Design the small fitting that brings stain, buffer or rinse up through a staining platen. Each machine has three, so 1,200 a year.

The platen is acetal. From below it has a recess 7 mm across and 6 deep. From the recess floor, our datum, a 3.0 mm hole runs up 5.8 mm to the top face. Slides pass 0.2 mm above that face, so nothing may rise above it.

Below, a silicone tube of 2 mm bore and 4 mm outside is pushed on by hand and must overlap by at least 7 mm. The tube bends away to run level, with its axis 18.5 mm below the datum and a bend radius of 10 mm.

Flow is about 1.5 mL a minute at low pressure. The fitting sees blood stain, buffer and methanol, and must stay tight in the platen when a tube is pulled off.

Stain and methanol on a part this fine point to stainless steel. I turn it from 316 in one piece, with a 1.3 mm bore right through.

The upper end is a seat of 3.08 mm for the 3.0 hole. The 0.08 press holds it, and a ring groove 0.2 deep gives the acetal something to sink into when a tube is pulled. The seat is 5.7 long in a 5.8 hole, so its end stays 0.1 below the face. A 5 mm collar, 1 thick, sets that depth and fits inside the 7 mm recess.

The stem is 2.5 mm, which stretches the tube's bore by a quarter. It has a tapered tip and its own ring groove. Its length follows from the tube: the bend begins 18.5 - 10 = 8.5 mm below the datum, and collar plus a 7.5 mm stem end exactly there. At the groove 0.4 mm of wall remains.

The model, in OpenSCAD:

```openscad
// Spout.

$fn = 96;

NIPPLE_D = 2.5;
NIPPLE_BORE = 1.3;
NIPPLE_GRIP = 7.5;
SEAT_TIGHT = 3.08;
COLLAR_D = 5;
COLLAR_T = 1;
// a barb, half cone and half straight, and the ring groove behind it that hose or plastic sinks into
BARB_L = 2;
BARB_STEP = 0.2;
RING_W = 1;
PLATEN_T = 12;
FILM = 0.2;
SPOUT_RECESS = [7, 6];
SPOUT_SEAT = PLATEN_T - SPOUT_RECESS[1] - FILM - 0.1;

// Revolves [radius, z] points about z.
module turned(profile) {
    rotate_extrude() polygon(profile);
}

function ring_groove(r, z) = [
    [r, z],
    [r - BARB_STEP, z],
    [r - BARB_STEP, z + RING_W],
    [r, z + RING_W]
];

seat = SPOUT_SEAT;

bore = NIPPLE_BORE / 2;
r = NIPPLE_D / 2;
tight = SEAT_TIGHT / 2;
foot = -COLLAR_T - NIPPLE_GRIP;

function barb(tip) = [
    [r - BARB_STEP, tip],
    [r, tip + BARB_L / 2],
    each ring_groove(r, tip + BARB_L)
];

turned([
    [bore, foot],
    each barb(foot),
    [r, -COLLAR_T],
    [COLLAR_D / 2, -COLLAR_T],
    [COLLAR_D / 2, 0],
    [tight, 0],
    each ring_groove(tight, (seat - RING_W) / 2),
    [tight, seat - 0.3],
    [r, seat],
    [bore, seat]
]);
```
